Two large angular contact bearings carry a robot joint's output, and their preload depends on what fills the gap between one inner ring's end face and the lip that holds it down. That gap, on a 204 mm seat under a 222 mm lip, is nominally 1.5 mm and varies by 0.19 mm either way; the filling must be 0.04 mm thicker than the gap measured. It stays clamped by about 16 kN, takes 19.6 kN of thrust and 7,000 N m of tilt on top, is changed at overhaul, and is needed 2,000 times a year.

I use one flat ring whose thickness can be chosen per unit. At 2,000 a year a blanking tool of this diameter would not pay, so it is laser-cut from hard spring steel sheet and ground on both faces.

The middle grade is 1.54 mm: the nominal gap plus 0.04 mm. Grades run from 1.34 to 1.74 mm in 0.01 mm steps and cover the whole spread.

The bore is 204.5 mm, which slips over the seat with 0.5 mm of play. At 221 mm the outside stays just within the lip.

Allowing for the bearing ring's broken edges, about 5,000 mm² bears. Preload and thrust together, 36 kN, give 7 MPa. The tilt adds at most 4M/(A·D) = 26 MPa at the edge, so the ring keeps its thickness.

CAD program (build123d, mm):

```python
"""Preload spacer."""

from build123d import *

MAIN_BORE = 204
SPACER_GAP, SPACER_OD, SPACER_PLAY = 1.5, 221, 0.5
MAIN_PRELOAD = 0.04  # by which the spacer is thicker than its measured gap: about 16 kN
SPACER_T = SPACER_GAP + MAIN_PRELOAD  # the middle grade
bore = MAIN_BORE + SPACER_PLAY
outer = SPACER_OD
thickness = SPACER_T

with BuildPart() as ring:
    with BuildSketch():
        Circle(outer / 2)
        Circle(bore / 2, mode=Mode.SUBTRACT)
    extrude(amount=thickness)

result = ring.part
```
